Four of these gears go into each small inspection car, twenty a year, as the driven wheels of its first two reduction stages. Each must turn 3.6 times slower than a pinion of 10 teeth, module 0.7, 20° pressure angle and profile shift +0.35, whose axis is 16.1 mm away. It sits on the knurled spigot of a brass pinion, 5 mm across and 3 mm long, and must drive it without slip. The second stage is the harder one, with 88 mN m when the motor stalls; the first turns at up to 2,800 rpm. The greased gearbox leaves a radius of 13.9 mm round the gear's axis.

The ratio and the pinion call for 36 teeth at module 0.7. A profile shift of −0.35 balances the pinion's, so the centres stay at 16.1 mm. The tip diameter is 26.1 mm, which leaves 0.8 mm to the gearbox wall.

I use acetal, which runs well against a small pinion with little grease. At stall the teeth carry 88 / 12.6 = 7 N. On a face 3 mm wide that is about 10 MPa, so the wheel needs to be no wider than the spigot and has no hub.

The 4.95 mm bore is pressed on the 5 mm spigot, whose knurl bites into the plastic, and 0.3 mm lead-ins start it straight. The blank is turned and reamed in one chucking and then hobbed on its bore, so that the teeth run true to it. The tooth thickness is reduced by 0.08 mm for backlash.

The part in CadQuery (millimetres):

```python
"""Compound wheel."""

import math
import cadquery as cq

LEAD_IN = 0.3
MODULE, WHEEL_Z, SHIFT, BACKLASH = 0.7, 36, -0.35, 0.08
WHEEL_W = 3
SPIGOT_BORE = 4.95


def polar(radius, angle):
    return radius * math.cos(math.radians(angle)), radius * math.sin(math.radians(angle))


def teeth(count, width):
    """Involute teeth of 20 degrees, the first along x; the wheel is shifted in."""
    pressure = math.radians(20)
    pitch, tip = MODULE * count / 2, MODULE * (count / 2 + 1 + SHIFT)
    base, root = pitch * math.cos(pressure), tip - 2.25 * MODULE
    involute = lambda a: math.tan(a) - a
    thick = MODULE * (math.pi / 2 + 2 * SHIFT * math.tan(pressure)) - BACKLASH
    half = lambda r: math.degrees(thick / 2 / pitch + involute(pressure) - involute(math.acos(min(base / r, 1))))
    middle = (base + tip) / 2

    wheel = cq.Workplane("XY").moveTo(*polar(root, -half(root)))
    for i in range(count):
        at = i * 360 / count
        flank = lambda r, side: polar(r, at + side * half(r))
        wheel = (
            wheel.lineTo(*flank(base, -1))
            .threePointArc(flank(middle, -1), flank(tip, -1))
            .threePointArc(polar(tip, at), flank(tip, 1))
            .threePointArc(flank(middle, 1), flank(base, 1))
            .lineTo(*flank(root, 1))
            .threePointArc(polar(root, at + 180 / count), polar(root, at + 360 / count - half(root)))
        )
    return wheel.close().extrude(width)


def bore(d, z0, z1):
    """A through hole along z with a lead-in at both ends."""
    r = d / 2
    profile = [(0, z0), (r + LEAD_IN, z0), (r, z0 + LEAD_IN), (r, z1 - LEAD_IN), (r + LEAD_IN, z1), (0, z1)]
    return cq.Workplane("XZ").polyline(profile).close().revolve(360, (0, 0, 0), (0, 1, 0))


result = teeth(WHEEL_Z, WHEEL_W).cut(bore(SPIGOT_BORE, 0, WHEEL_W))
```
